Each side wall of a rover's body closes the box and ties its ends to the bearing tower in the middle. From the rocker shaft's axis, forward and up, the end walls' inner faces are at -174 and +178 mm and the lid at +104 mm, and nothing may hang below -52 mm; M4 screws go into corner posts at -168 and +145 mm (heights -24 and +74), the tower at ±15 (-27) and the mast at +168 (+74), and two M3 studs for a lead clamp belong at ±14 (+94). The shaft's 36 mm flange, a 10 mm spacer at +59 that swings 20 mm each way, and a row of leads at +81 must pass through, and each end post may bring 60 N; two walls a year, for dry, dusty ground.

The wall is flat, 352 x 154 mm, so it is laser-cut from 2 mm 5052-H32 sheet and powder-coated.

One window, 122 x 106 mm, serves everything that passes through. Its lower edge at -20 mm clears the shaft's flange by 2 mm. Its rear edge at -32 mm clears the swinging spacer by 7 mm, and its top at +86 mm clears the leads by almost 3 mm. The corners have an 8 mm radius so that no crack starts there. The window's edges are broken, because leads pass over them.

Below the window a strip 30 mm high carries both ends of the body. The rear post has the longer lever: 60 N at 153 mm from the tower's screw gives 9.2 N m, about 40 MPa with the screw hole taken out, a quarter of the 160 MPa at which the sheet may yield. The 18 mm strip above it holds the clamp's studs, which are pressed in flush, so nothing stands proud outside.

The part in CadQuery (millimetres):

```python
"""Side panel, in the flat: x is forward from the rocker shaft's axis, y is height above the ground, where that axis is at 170."""

import cadquery as cq

CLEAR = {2: 2.4, 3: 3.4, 4: 4.5, 5: 5.5, 6: 6.6, 8: 8.5}  # clearance holes
BODY_REAR = -176
BODY_FRONT = 180
BODY_Z0 = 120
BODY_Z1 = 276
PANEL = 2
LID_Z = BODY_Z1 - PANEL
BAR = 12  # frame posts
POST_YS = (BODY_REAR + PANEL + BAR / 2, 145)
SIDE_SCREW_Z = (146, 244)
SIDE_WINDOW = (-32, 90, 150, 256)
GRIP_Y = 0
GRIP_Z = 251
GRIP_STUDS = [(-14, 13), (14, 13)]
TOWER_SIDE_SCREWS = [(15, 143), (-15, 143)]  # through these the side panels carry the body's ends
PROFILE = 20
MAST_Y = BODY_FRONT - PANEL - PROFILE / 2


def window(u0, u1, v0, v1, radius):
    return (
        cq.Workplane("XY")
        .box(u1 - u0, v1 - v0, PANEL, centered=False)
        .edges("|Z")
        .fillet(radius)
        .translate((u0, v0, 0))
    )


SIDE_SCREWS = [(y, z) for y in POST_YS for z in SIDE_SCREW_Z] + TOWER_SIDE_SCREWS
PANEL_STUDS = [(GRIP_Y + y, GRIP_Z + z) for y, z in GRIP_STUDS]
MAST_STAY = (MAST_Y, SIDE_SCREW_Z[1])  # where each side panel braces the mast


def wall(u0, u1):
    return (
        cq.Workplane("XY")
        .box(u1 - u0, LID_Z - BODY_Z0, PANEL, centered=False)
        .translate((u0, BODY_Z0, 0))
    )


def holes(points, d):
    return cq.Workplane("XY").pushPoints(points).circle(d / 2).extrude(PANEL)


panel = (
    wall(BODY_REAR + PANEL, BODY_FRONT - PANEL)
    .cut(window(*SIDE_WINDOW, 8))
    .cut(holes(SIDE_SCREWS + [MAST_STAY], CLEAR[4]))
    .cut(holes(PANEL_STUDS, 3))  # flush clinch studs for the leads' clamp
)

result = panel
```
